- Cools one power transistor on a driver board and holds it upright.
- Datum: the transistor's back face, at board level.
- The transistor is insulated and 10 mm wide. Its tab is 2.5 mm thick, with a hole for an M3 × 8 screw 16.5 mm above the board.
- One M3 × 6 screw comes up through the 1.6 mm board, 4 mm behind the datum face.
- Sheds about 2 W (an estimate) into moving air at 45 °C; no more than 30 K warmer than the air.
- Room: 27 mm to the next one's centre, 17 mm to the board's edge behind, 45 mm in height.
- 56,000 a year.

The fins can all run one way, so the shape is an extrusion in 6063, sawn to 26 mm and anodised black.

Six fins, 1.5 mm thick and 3.2 mm apart, stand on a 3 mm back. The section's outline is about 160 mm long, which gives 160 × 26 = 4,160 mm² of side surface. With 25 W/m²K in gently moving air, 2 W warms it by about 19 K.

The screws need more metal than the back offers, so the middle gap is filled to 8 mm deep. This core takes both M3 threads: one across it for the transistor, and one up from the end for the board. The end hole stops at 9 mm, 6 mm below the cross hole, so the screws cannot meet.

The 25 mm width leaves 2 mm to the next sink, and the 12.5 mm depth stays inside the board's edge.

The model, in CadQuery:

```python
"""Heat sink."""

import cadquery as cq

SINK_W, SINK_DEEP, SINK_H, SINK_BACK, SINK_CORE, FIN_T, FINS = 25, 12.5, 26, 3, 8, 1.5, 6
FET_HOLE_Z = 16.5


def row(count, pitch):
    return [(k - (count - 1) / 2) * pitch for k in range(count)]


def sink_section():
    """The transistor's face lies on x = 0; the fins point to -x."""
    points = [(0, SINK_W / 2), (0, -SINK_W / 2)]
    fins = row(FINS, (SINK_W - FIN_T) / (FINS - 1))
    for k, y in enumerate(fins):
        points += [(-SINK_DEEP, y - FIN_T / 2), (-SINK_DEEP, y + FIN_T / 2)]
        if k < FINS - 1:
            root = SINK_CORE if k == FINS // 2 - 1 else SINK_BACK
            points += [(-root, y + FIN_T / 2), (-root, fins[k + 1] - FIN_T / 2)]
    return points[::-1]


SINK_TAP, SINK_DRILL = 6.5, 9

sink = (
    cq.Workplane("XY")
    .polyline(sink_section())
    .close()
    .extrude(SINK_H)
    .copyWorkplane(cq.Workplane("YZ"))
    .moveTo(0, FET_HOLE_Z)
    .circle(3 / 2)
    .cutBlind(-SINK_DEEP)
    .copyWorkplane(cq.Workplane("XY"))
    .moveTo(-SINK_CORE / 2, 0)
    .circle(3 / 2)
    .cutBlind(SINK_TAP)
    .moveTo(-SINK_CORE / 2, 0)
    .circle(2.5 / 2)
    .cutBlind(SINK_DRILL)
)

result = sink
```
